All power units of a delivery robot should come out of its belly pan as one assembly, and pass their heat to the pan's floor. Datum: the middle of four M5 studs in that floor, at (±124, ±35) mm, x across and y aft. The studs rise 14 mm and take nuts 6.2 mm high.

Units and their screws, all put in from above:
- driver, M4: (±35, −37) and (±35, 103)
- contactors, M4: (65 and 115, −6) and (65 and 115, 74)
- converter, M4: (−127 and −57, −2)
- main fuse, M4: (−125 and −59, 60)
- branch fuse, M4: (−109 and −59, 35)
- resistors, M3: (95.2, 43.9), (76.9, 24.1), (−70.2, 102.7), (−109.9, 81.3)

Screws are 8 mm long; the units' feet are 2.5 mm thick. The battery tray ends at y = −46 in a lip 20 mm high, and the pan's wall stands at 113. The hatch above is 272 mm wide and runs from y = −163 to 99, with 28 mm corners; the battery comes out through it first. Jolts of 2 g; dry. 50 a year.

The units' screws can only be reached from above, so the plate itself must hold the threads, and it must lie flat on the floor to pass heat. That makes it a flat plate, 6 mm thick, in 6061-T6, which taps cleanly and conducts well.

The thickness follows from the screws. An 8 mm screw through a 2.5 mm foot goes 5.5 mm into the plate: nearly one and a half diameters of M4 thread, with the tip still 0.5 mm above the underside. Thinner plate would let the tips touch the pan and lift the plate off it.

The outline is 268 × 152 mm with 6 mm corners, which covers all the screws and passes the 272 mm hatch, though not straight up: its rear edge lies 10 mm under the deck. With the battery out, the plate is lifted over the tray's lip and drawn 30 mm forward, which clears the hatch's round corners too. A laser cuts it. The 14 M4 and four M3 holes are then drilled and tapped, and four plain 5.5 mm holes drop over the studs. Plate and nut stack to about 12 mm, within the studs' 14. I leave the surface bare: it is dry there, and paint would hinder the heat.

The part in build123d (millimetres):

```python
"""Power plate. Carries the power units, and spreads their heat into the pan.

The origin lies on the underside, 24 mm ahead of the middle of the four studs.
"""

from build123d import *

SIDES = (1, -1)  # left, right


def grid(du, dv, u=0, v=0):
    """The corners of a hole pattern about (u, v); two holes if one pitch is 0."""
    return sorted({(u + a * du / 2, v + b * dv / 2) for a in SIDES for b in SIDES}, reverse=True)


CLEAR = {3: 3.2, 4: 4.5, 5: 5.5, 6: 6.6, 8: 9}  # ISO 273
PLATE, PLATE_Y = (268, 152, 6), 57
PLATE_STUDS = grid(248, 70, 0, 24)
EAR = 10
UNITS = {  # size; place and turn on the wall that carries it; distance between the screws of one flange; terminals
    "driver": ((130, 97, 31), (0, PLATE_Y, 90), 70, {"left": (-50, -30), "right": (-50, 30), "plus": (-10, -20), "minus": (-10, 20),
                                                     "bus": (10, -36), "chopper": (55, -20)}),
    "contactor 1": ((40, 40, 50), (90, 98, 0), 0, {"in": (-10, 8), "out": (10, 8), "coil": (12, -12)}),
    "contactor 2": ((40, 40, 50), (90, 18, 180), 0, {"in": (-10, 8), "out": (10, 8), "coil": (12, -12)}),
    "converter": ((60, 50, 22), (-92, 22, 0), 0, {"plus": (16, 14), "minus": (16, -6), "computer": (-16, -12), "board": (-16, 12)}),
    "fuse": ((56, 24, 22), (-92, 84, 0), 0, {"in": (-18, 0), "out": (18, 0)}),
    "branch fuse": ((40, 16, 22), (-84, 59, 0), 0, {"in": (12, 0), "out": (-12, 0)}),
    "computer": ((120, 90, 45), (-80, 385, 0), 60, {"power": (-48, -34), "rear": (-28, -34), "speaker": (-8, -34),
                                                    "router": (28, -34), "bus": (48, 34), "camera": (20, 34), "ground": (0, 34)}),
    "router": ((90, 60, 28), (96, -228, 0), 0, {"lan": (-32, 0), "gnss": (-12, -24), "lte": (4, -24)}),
    "safety relay": ((94, 23, 115), (-22, -303, 0), 0, {"button": (38, 0), "board": (24, 0)}),
    "reserve": ((76, 40, 40), (118, 310, 0), 0, {"lead": (-30, -12)})}
PLATE_UNITS = ("driver", "contactor 1", "contactor 2", "converter", "fuse", "branch fuse")
RESISTORS = {  # cases HS25 and HS50: length and width over the feet; pitch of the two diagonal holes; length over the tags; place
    "precharge": ((27.3, 28), (18.3, 19.8), 51, (86, 58)),
    "brake": ((49.1, 29.7), (39.7, 21.4), 72.5, (-90, 116))}
UP = (Align.CENTER, Align.CENTER, Align.MIN)


def rod(d, z0, z1, at=((0, 0),), on=Plane.XY, mode=Mode.ADD):
    """Round bars square to a plane, in the part being built."""
    with Locations(*[on.location * Pos(u, v, min(z0, z1)) for u, v in at]):
        Cylinder(d / 2, abs(z1 - z0), align=UP, mode=mode)


def bore(d, z0, z1, at=((0, 0),), on=Plane.XY):
    rod(d, z0, z1, at, on, Mode.SUBTRACT)


def unit_screws(*names):
    """The screws of boxed units, on the wall that carries them."""
    spots = []
    for size, (u, v, turn), pitch, _ in (UNITS[name] for name in names):
        spots += grid(pitch, size[0] + EAR, u, v) if turn == 90 else grid(size[0] + EAR, pitch, u, v)
    return spots


RESISTOR_SCREWS = [p for _, pitch, _, at in RESISTORS.values() for p in grid(*pitch, *at)[::3]]

with BuildPart() as plate:
    with BuildSketch():
        with Locations((0, PLATE_Y)):
            RectangleRounded(*PLATE[:2], PLATE[2])
    extrude(amount=PLATE[2])
    bore(4, 0, PLATE[2], unit_screws(*PLATE_UNITS))
    bore(3, 0, PLATE[2], RESISTOR_SCREWS)
    bore(CLEAR[5], 0, PLATE[2], PLATE_STUDS)

result = plate.part
```
